- Cross wall at the rear of a driverless truck. It carries power electrics and the top edge of the rear cover.
- Datum: floor midway between the drive wheels; x astern, y sideways, z up.
- Side frames: 2 mm walls, inner faces at y ±317, with M4 screws at x 268 and 284, z 284.
- Rear cover: M4 screws at x 331, y 0 and ±200. Its underside is at z 308.5 there and falls 3 degrees astern.
- The battery slides out through this wall: 290 wide, handle up to z 229.
- Suspension arms at y ±236 rise to z 152.
- Seven units, about 1 kg together, each on two M4 screws at pitches of 48, 56, 60, 72, 96, 108 and 108. All must be reachable from astern.
- Four cable passages: two of 32 mm, two of 15.
- 300 a year.

About a kilogram of electrics needs area more than strength, so this is one folded sheet of 2 mm 5052, a light alloy that bends well. The wall's rear face is at x 298. From its top a lip runs astern to x 340 at the cover's own 3 degree slope, so the cover lies flat on it. Two tabs fold forward against the side frames.

The battery's way out is an arch 344 mm wide and up to z 238, which clears the handle by 9 mm and the case by 27 on each side. The wall's lower edge is at z 168, 16 mm above the suspension arms at their highest.

Sheet this thin doesn't hold a thread, so 21 self-clinching M4 nuts sit behind it: 14 for the units, four for the side frames and three for the cover. Every unit can then be unscrewed from astern without a spanner behind the wall. Holes of 40 and 20 mm take rubber grommets for the cables.

The part in CadQuery (millimetres):

```python
"""Rear bulkhead."""

import math
import cadquery as cq

BODY_TOP = 312
NOSE_WALL = 3
NOSE_X = 321
LAND_SLOPE = 3
LAND_SCREW_X, LAND_SCREW_YS = 331, (-200, 0, 200)
BASE_HALF = 319
SHEET_T = 2  # this wall and the side frames
BULK_X, BULK_Z, BULK_HALF, BULK_LIP = 298, 168, 306, (340, 280)  # lip: reach, half width
BULK_TAB_ZS, BULK_TAB_X, BULK_SCREW_XS, BULK_SCREW_Z = (268, 300), 260, (268, 284), 284
ARCH = (344, 238)  # over the battery: width, top
FUSE, CONTACTOR, CONVERTER, FUSE_BLOCK = (84, 26, 28), (48, 48, 50), (96, 40, 30), (96, 46, 28)
LOGIC_FUSE = (44, 20, 24)
PRECHARGE = (36, 36, 30)
CHARGE_RELAY = (60, 36, 36)
EAR = 6  # a unit's two screws stand this far beyond its case
LARGE_GROMMET, SMALL_GROMMET = (40, 32), (20, 15)  # hole, bore
CLINCH_HOLE = {3: 4.2, 4: 5.4}

# y, z, turn and size of each unit
REAR_UNITS = [(200, 236, 90, FUSE), (-215, 255, 90, CONTACTOR), (245, 236, 90, CONVERTER),
              (0, 270, 0, FUSE_BLOCK), (-262, 262, 90, LOGIC_FUSE), (-163, 272, 90, PRECHARGE),
              (-222, 192, 0, CHARGE_RELAY)]
REAR_GROMMETS, SIDE_GROMMETS = ([(side * y, z) for side in (1, -1)] for y, z in ((115, 270), (285, 195)))

SLOPE = math.radians(LAND_SLOPE)


def land_z(x, depth=0):
    """Height at x of the rear cover's top, or of the parallel plane at depth below it."""
    return BODY_TOP - (x - NOSE_X) * math.tan(SLOPE) - depth / math.cos(SLOPE)


def on_top(x, depth=0):
    """The x and z of a point on the rear cover's top, or depth below it, square to the slope."""
    return x - depth * math.sin(SLOPE), land_z(x) - depth * math.cos(SLOPE)


def unit_screws(units):
    points = []
    for y, z, turn, size in units:
        reach = size[0] / 2 + EAR
        for side in (1, -1):
            points.append((y, z + side * reach) if turn else (y + side * reach, z))
    return points


def bulkhead():
    """A cross wall with a lip that carries the rear cover, and a tab for each side frame."""
    back, wall, (low, high) = BULK_X - SHEET_T, BASE_HALF - SHEET_T, BULK_TAB_ZS
    inner = (BULK_X, land_z(BULK_X, NOSE_WALL + SHEET_T))
    outer = (back, land_z(back, NOSE_WALL))
    lip = (
        cq.Workplane("XZ")
        .polyline([(BULK_X, BULK_Z), inner, on_top(BULK_LIP[0], NOSE_WALL + SHEET_T),
                   on_top(BULK_LIP[0], NOSE_WALL), outer, (back, BULK_Z)])
        .close()
        .extrude(BULK_LIP[1], both=True)
        .edges(cq.selectors.NearestToPointSelector((inner[0], 0, inner[1])))
        .fillet(SHEET_T)
        .edges(cq.selectors.NearestToPointSelector((outer[0], 0, outer[1])))
        .fillet(2 * SHEET_T)
    )
    web = cq.Workplane("XY", origin=(back, 0, BULK_Z)).box(
        SHEET_T, 2 * BULK_HALF, high - BULK_Z, centered=(False, True, False)
    )
    tab_plane = cq.Workplane("XY", origin=(BULK_TAB_X, 0, low))
    inside = (
        tab_plane.box(back - BULK_TAB_X, 2 * (wall - SHEET_T), high - low, centered=(False, True, False))
        .edges("|Z and >X")
        .fillet(SHEET_T)
    )
    tabs = (
        tab_plane.box(BULK_X - BULK_TAB_X, 2 * wall, high - low, centered=(False, True, False))
        .edges("|Z and >X")
        .fillet(2 * SHEET_T)
        .cut(inside)
    )
    return lip.union(web).union(tabs)


arch = (
    cq.Workplane("XY", origin=(BULK_X, 0, BULK_Z))
    .box(4 * SHEET_T, ARCH[0], 2 * (ARCH[1] - BULK_Z))
    .edges("|X")
    .fillet(15)
)

wall_face = cq.Workplane("YZ", origin=(BULK_X, 0, 0))
side_face = cq.Workplane("XZ", origin=(0, -BASE_HALF, 0))
land_face = cq.Workplane(
    cq.Plane(
        origin=(LAND_SCREW_X, 0, land_z(LAND_SCREW_X)),
        xDir=(math.cos(SLOPE), 0, -math.sin(SLOPE)),
        normal=(math.sin(SLOPE), 0, math.cos(SLOPE)),
    )
)

wall = (
    bulkhead()
    .cut(arch)
    .copyWorkplane(side_face)
    .pushPoints([(x, BULK_SCREW_Z) for x in BULK_SCREW_XS])
    .hole(CLINCH_HOLE[4])
    .copyWorkplane(land_face)
    .pushPoints([(0, y) for y in LAND_SCREW_YS])
    .hole(CLINCH_HOLE[4], NOSE_WALL + 2 * SHEET_T)
    .copyWorkplane(wall_face)
    .pushPoints(unit_screws(REAR_UNITS))
    .hole(CLINCH_HOLE[4], 2 * SHEET_T)
    .copyWorkplane(wall_face)
    .pushPoints(REAR_GROMMETS)
    .hole(LARGE_GROMMET[0], 2 * SHEET_T)
    .copyWorkplane(wall_face)
    .pushPoints(SIDE_GROMMETS)
    .hole(SMALL_GROMMET[0], 2 * SHEET_T)
)

result = wall
```
